Design the body joining a needle tube to a syringe; 50 million a year. Heights run from its rear face.

- Syringe: female Luer lock, ISO 80369-7; mouth 4.29 mm, 6% taper, 7.5 mm deep or more, lugs 7.78 mm across. Otherwise under 6.73 mm diameter up to 5.5.
- Tube: 0.9 mm outside, 0.6 mm bore, blunt end at 11.5, point at 55.5, with 35.5 to 39.5 mm exposed. Epoxy, good for 2 to 5 MPa on treated plastic, must hold 54 N.
- Pull-off cap: bore 5.6 to 5.53 mm from 7.4 to 11.4, with a 5.43 mm ring at 8.9 to 9.7 wanting 0.09 mm squeeze. Shoulder at 11.4, then a 4.9 to 4.83 mm bore to 15.3 and 4.1 mm from 15.9. Four wedge-nosed splines, 0.9 mm wide, run from 9.9 to 15.9, their noses ramped up to 12, and reach in to 4.15 mm. It pushes 27 N and twists 100 N mm, from any roll.

Contents: drugs, alcohol, 3 bar.

Medical polypropylene stretches with the syringe's cone and resists alcohol. At this volume it is injection moulded, with cores from both ends meeting in the throat.

The socket is 8.1 mm deep. A funnel leads to a 0.7 mm throat, too small for the tube, whose end stands on a conical seat at 11.5.

At 2 MPa the epoxy needs 27 mm² of the hub, which is plasma-treated first. A guide bore of 1.0 to 1.05 mm, a well of about 1.7 mm, the nose's face and the seat give 28 mm². The tube has only 17 mm² within the hub, which makes 3.2 MPa, but on clean steel epoxy is good for 10 or more. Four grooves, 0.04 mm deep, add a key and still strip off the pin. The hub ends at 17.4, leaving 38.1 mm of tube exposed.

Four ribs serve the cap. Their crests are about 5.52 mm across at its ring, for the 0.09 mm squeeze. They step down to 4.8 mm at 11.4, where the shoulder pushes. Their flanks take the twist, 12 N each, and their ends are 60 degree wedges that turn the cap into line.

CAD program (CadQuery, mm):

```python
"""Hub."""

import cadquery as cq
from math import cos, radians, sin, tan

LUER_D, LUER_TAPER, LUER_DEPTH = 4.29, 0.06, 8.1
LUER_LEAD = 0.1  # rounded mouth
LUG_SPAN, LUG_T, LUG_EDGE = 7.78, 0.8, 0.1
LUG_W, FLANGE_D = 3.4, 6.4  # between the lugs the flange, with its gate stub, clears the lock collar's thread
FLANGE_T, BLEND = 1.1, 0.25
HUB_L = 17.4
BARREL_D, BARREL_END_D, BARREL_L = 5.8, 5.6, 4.6
WAIST_D, DOME_D = 5.4, 5.0
DOME_MID_D, DOME_MID_Z, DOME_END = 4.1, 10.1, 11.5
NOSE_ROOT_D, NOSE_D, NOSE_BLEND = 2.8, 2.7, 2.0
RIBS, RIB_T, DRAFT = 4, 0.85, 0.5
RIB_STEP, RIB_D, RIB_END_D, RIB_END = 11.4, 4.8, 4.7, 15.9
RIB_CHAMFER_L, RIB_CHAMFER_H = 0.8, 0.4
WEDGE_ANGLE = 60  # ribs and splines meet edge to edge, so the cap turns into line from any roll
TAPER = 2 * tan(radians(DRAFT))  # on the diameter
TUBE_D = 0.9
TUBE_START = 11.5
FUNNEL_MID_D, FUNNEL_MID_Z, FUNNEL_END = 2.9, 9.5, 10.7
THROAT_D, SEAT_ANGLE, GUIDE_D = 0.7, 10, 1.0  # the tube's end stands in a conical seat between the two
GUIDE_END_D = 1.05
WELL_START = 14.5
WELL_D, WELL_MOUTH_D, WELL_CONE = 1.65, 1.9, 0.4
KEYS, KEY_PITCH, KEY_W, KEY_DEPTH = 4, 0.5, 0.3, 0.04  # ring grooves that back up the bond and strip at under 5%
THROAT_END, SEAT_END = (TUBE_START + (d - TUBE_D) / 2 / tan(radians(SEAT_ANGLE)) for d in (THROAT_D, GUIDE_D))


def radii(*points):
    """(diameter, z) points as the (radius, z) points of a half section."""
    return [(d / 2, z) for d, z in points]


def rounded(profile, point, radius):
    """The half section inside a closed profile, its corner at this (diameter, z) point rounded."""
    corner = cq.selectors.NearestToPointSelector(radii(point)[0])
    return cq.Sketch().face(profile.val()).vertices(corner).fillet(radius).reset()


def crest(z):
    """The span of the ribs' high part at z."""
    return BARREL_END_D - TAPER * (z - BARREL_L)


def wedge_ends(ribs, waste):
    """Cuts a half section off the four ribs, swept down to either flank: each end is a wedge at every radius."""
    half = radians(WEDGE_ANGLE / 2)
    face = waste.faces().val().moved(cq.Plane.XZ().location)
    for side in (1, -1):
        sweep_way = cq.Vector(0, side * sin(half), -cos(half)) * (1.5 * RIB_T)
        wedge = cq.Workplane(obj=cq.Solid.extrudeLinear(face, sweep_way))
        for k in range(RIBS):
            ribs = ribs.cut(wedge.rotate((0, 0, 0), (0, 0, 1), k * 360 / RIBS))
    return ribs


def glue_wall():
    """The wall from the throat to the nose: seat, guide bore, a cone, the ring grooves and a flared mouth. Epoxy fills it from the tube's end on."""
    def well(z, depth=0):
        return WELL_D + TAPER * (z - WELL_START) + 2 * depth, z

    points = [(THROAT_D, THROAT_END), (GUIDE_D, SEAT_END), (GUIDE_END_D, WELL_START), well(WELL_START + WELL_CONE)]
    for k in range(KEYS):
        z = (WELL_START + HUB_L) / 2 + (k - (KEYS - 1) / 2) * KEY_PITCH
        points += [well(z - KEY_W / 2), well(z - KEY_W / 4, KEY_DEPTH), well(z + KEY_W / 4, KEY_DEPTH), well(z + KEY_W / 2)]
    return points + [well(HUB_L - WELL_CONE), (WELL_MOUTH_D, HUB_L)]


socket_end = (LUER_D - LUER_TAPER * LUER_DEPTH, LUER_DEPTH)
chamfer_d = RIB_END_D - 2 * RIB_CHAMFER_H
run_out_d, run_out = RIB_END_D + 2 * RIB_CHAMFER_H, RIB_END - 2 * RIB_CHAMFER_L

# Flange with two lugs, and four drafted ribs
lugs = cq.Workplane("XY").rect(LUG_SPAN + 1, LUG_W).extrude(FLANGE_T)
ribs = (
    cq.Workplane("XY", origin=(0, 0, BARREL_L))
    .polarArray(BARREL_D / 2, 0, 360, RIBS)
    .rect(BARREL_D - NOSE_D / 2, RIB_T)
    .extrude(HUB_L - BARREL_L, taper=DRAFT)
)
hub = cq.Workplane("XY").circle(FLANGE_D / 2).extrude(FLANGE_T).union(lugs).union(ribs)

# Their crests: the cap's bead grips a rib's high part, and its step stops the cap
crests = rounded(
    cq.Workplane("XY")
    .polyline(radii((0, 0), (LUG_SPAN, 0), (LUG_SPAN, LUG_T), (BARREL_D, FLANGE_T), (BARREL_END_D, BARREL_L),
                    (crest(RIB_STEP), RIB_STEP), (RIB_D, RIB_STEP), (RIB_END_D, RIB_END), (0, RIB_END)))
    .close(),
    (LUG_SPAN, LUG_T), LUG_EDGE,
)
hub = hub.intersect(cq.Workplane("XZ").placeSketch(crests).revolve(360, (0, 0, 0), (0, 1, 0)))

# Their ends: chamfered, and pointed along the chamfer
waste = rounded(
    cq.Workplane("XY")
    .polyline(radii((WELL_D, RIB_END), (chamfer_d, RIB_END), (run_out_d, run_out), (run_out_d, HUB_L), (WELL_D, HUB_L)))
    .close(),
    (chamfer_d, RIB_END), BLEND,
)
hub = wedge_ends(hub, waste)

# Barrel, waist, dome and nose
body = rounded(
    cq.Workplane("XY")
    .polyline(radii((DOME_D, LUER_DEPTH), (WAIST_D, BARREL_L), (BARREL_END_D, BARREL_L), (BARREL_D, FLANGE_T),
                    (0, FLANGE_T), (0, HUB_L), (NOSE_D, HUB_L), (NOSE_ROOT_D, DOME_END)))
    .threePointArc(*radii((DOME_MID_D, DOME_MID_Z), (DOME_D, LUER_DEPTH)))
    .close(),
    (NOSE_ROOT_D, DOME_END), NOSE_BLEND,
)
hub = hub.union(cq.Workplane("XZ").placeSketch(body).revolve(360, (0, 0, 0), (0, 1, 0)))
hub = hub.edges("%CIRCLE").filter(lambda e: abs(e.Center().z - FLANGE_T) < 0.01).fillet(BLEND)

# Luer socket, funnel, throat, seat, guide bore and glue well
bore = (
    cq.Workplane("XZ")
    .polyline(radii(socket_end, (LUER_D, 0), (0, 0), (0, HUB_L), *reversed(glue_wall()), (THROAT_D, FUNNEL_END)))
    .threePointArc(*radii((FUNNEL_MID_D, FUNNEL_MID_Z), socket_end))
    .close()
    .revolve(360, (0, 0, 0), (0, 1, 0))
)
hub = hub.cut(bore)
hub = hub.faces("<Z").edges("%CIRCLE").edges(cq.selectors.RadiusNthSelector(0)).fillet(LUER_LEAD)

result = hub
```
